This disposable cover keeps dust out of a microplate's wells, lets air in and carries the next plate. Datum: centre of the plate's top, z = 0, up positive.

- Plate body: 123.8–124.5 x 81.8–82.3 mm, corners R3.2; the corner at +x, -y is cut at 45° by 4.5 mm or more. Flat top outside the 108 x 72 mm well field.
- Stay above z = -4 (barcodes) and below z = 3.
- Above: a hollow foot, 127.76 x 85.48 mm outside, wall 1.0–1.3 mm, or another such cover. Neither may slide.
- Loads: 10 N from above; 10 N from each of two opposed fingers, 10 mm wide, on the long sides.
- Centre itself from 0.6 mm off; lift off under 0.5 N; fit one way round.
- See-through, 18 g at most; ethanol and bleach wipes; -20 to +60 °C.
- 1,000,000 a year, from straight-opening tools, untrimmed.

Under 0.5 N of lift-off rules out a clip, so the cover lies loose. Polystyrene is clear, cheap and stands the wipes. It is injection moulded in one piece, with draft on every wall and a centre gate whose mark sits in a dimple.

The 1 mm skirt reaches 3.1 mm down the plate, short of the barcodes, and leaves at least 0.22 mm a side when centred. A 0.5 mm bevel in its mouth catches the 0.6 mm placing error. One corner, cut 5 mm, matches the plate's.

Six lugs, 0.5 mm high, land outside the wells and leave the air gap. On top, four corner ribs span 124.5 x 82.5 mm, inside the thickest foot. Their diagonals clear the corners of a cover stacked above.

The panel is 1.2 mm thick. A 40 mm strip of it buckles at about 26 N, against 10 N of grip, and the whole weighs 15 g.

The part in build123d (millimetres):

```python
"""Lid. The rim lies on z = 0, and the top face looks up."""

from build123d import *

LENGTH, WIDTH = 127, 85
HEIGHT = 4.8  # rim to top face: the low kind of lid
PANEL = 1.2
WALL = 1
DRAFT = 0.5  # on polished steel
CORNER_R = 4.5
KEY_CUT, KEY_R = 5, 2  # the cut corner goes over the plate's A1 corner
EDGE_R = 0.15  # small, so that the margin outside the ribs is a flat seat
ROOT_R = 0.3  # round the ceiling
LEAD_IN = 0.5  # bevel in the mouth
CEILING = HEIGHT - PANEL
RIB_INSET = 1.25
RIB_WIDTH, RIB_BEND_R = 0.7, 0.25
RIB_REACH = 10.5  # along each side, from the corner that the legs point to
RIB_CUT = 6.8  # the diagonal, along each side
RIB_HEIGHT, RIB_DRAFT, RIB_ROOT_R = 0.9, 3, 0.15
LUG_WIDTH, LUG_LENGTH, LUG_R = 1, 3.7, 0.3
LUG_PITCH = 99.5
LUG_HEIGHT, LUG_DRAFT = 0.5, 3  # the height is the vent gap
DIMPLE_D = 1.4
DIMPLE_DEPTH = 0.2

key_corner = (LENGTH / 2, -WIDTH / 2)
with BuildSketch() as outline:
    Rectangle(LENGTH, WIDTH)
    chamfer(outline.vertices().sort_by_distance(key_corner)[0], KEY_CUT)
    fillet(outline.vertices().sort_by_distance(key_corner)[2:], CORNER_R)
    fillet(outline.vertices().sort_by_distance(key_corner)[:2], KEY_R)

with BuildPart() as lid:
    # Panel and skirt
    extrude(outline.sketch, HEIGHT, taper=DRAFT)
    fillet(lid.edges().group_by(Axis.Z)[-1], EDGE_R)
    with BuildSketch():
        add(outline.sketch)
        offset(amount=-WALL)
    extrude(amount=CEILING, taper=DRAFT, mode=Mode.SUBTRACT)
    rim = lid.faces().sort_by(Axis.Z)[0]
    chamfer(rim.inner_wires()[0].edges(), LEAD_IN)

    # Six spacer lugs, each running out of the middle of the skirt's wall
    with BuildSketch(Plane.XY.offset(CEILING)):
        run = LUG_LENGTH + WALL / 2
        with GridLocations(LUG_PITCH, WIDTH - WALL - run, 2, 2):
            RectangleRounded(LUG_WIDTH, run, LUG_R)
        with GridLocations(LENGTH - WALL - run, 0, 2, 1):
            RectangleRounded(run, LUG_WIDTH, LUG_R)
    extrude(amount=LUG_HEIGHT, dir=(0, 0, -1), taper=LUG_DRAFT)
    ceiling = lid.faces().sort_by(SortBy.AREA)[-2]
    fillet(ceiling.edges(), ROOT_R)

    # Four stacking ribs, each two legs and a diagonal
    with BuildSketch(Plane.XY.offset(HEIGHT)) as ribs:
        x, y = LENGTH / 2 - RIB_INSET, WIDTH / 2 - RIB_INSET
        with BuildLine():
            Polyline((x, y - RIB_REACH), (x, y - RIB_CUT), (x - RIB_CUT, y), (x - RIB_REACH, y))
            offset(amount=RIB_WIDTH, side=Side.LEFT, kind=Kind.INTERSECTION)
        make_face()
        fillet(ribs.vertices(), RIB_BEND_R)
        mirror(about=Plane.XZ)
        mirror(about=Plane.YZ)
    extrude(amount=RIB_HEIGHT, taper=RIB_DRAFT)
    top = lid.faces().sort_by(SortBy.AREA)[-1]
    fillet(top.inner_wires().edges(), RIB_ROOT_R)

    # Centre dimple
    ball_r = (DIMPLE_D**2 / 4 + DIMPLE_DEPTH**2) / (2 * DIMPLE_DEPTH)
    with Locations((0, 0, HEIGHT - DIMPLE_DEPTH + ball_r)):
        Sphere(ball_r, mode=Mode.SUBTRACT)

result = lid.part
```
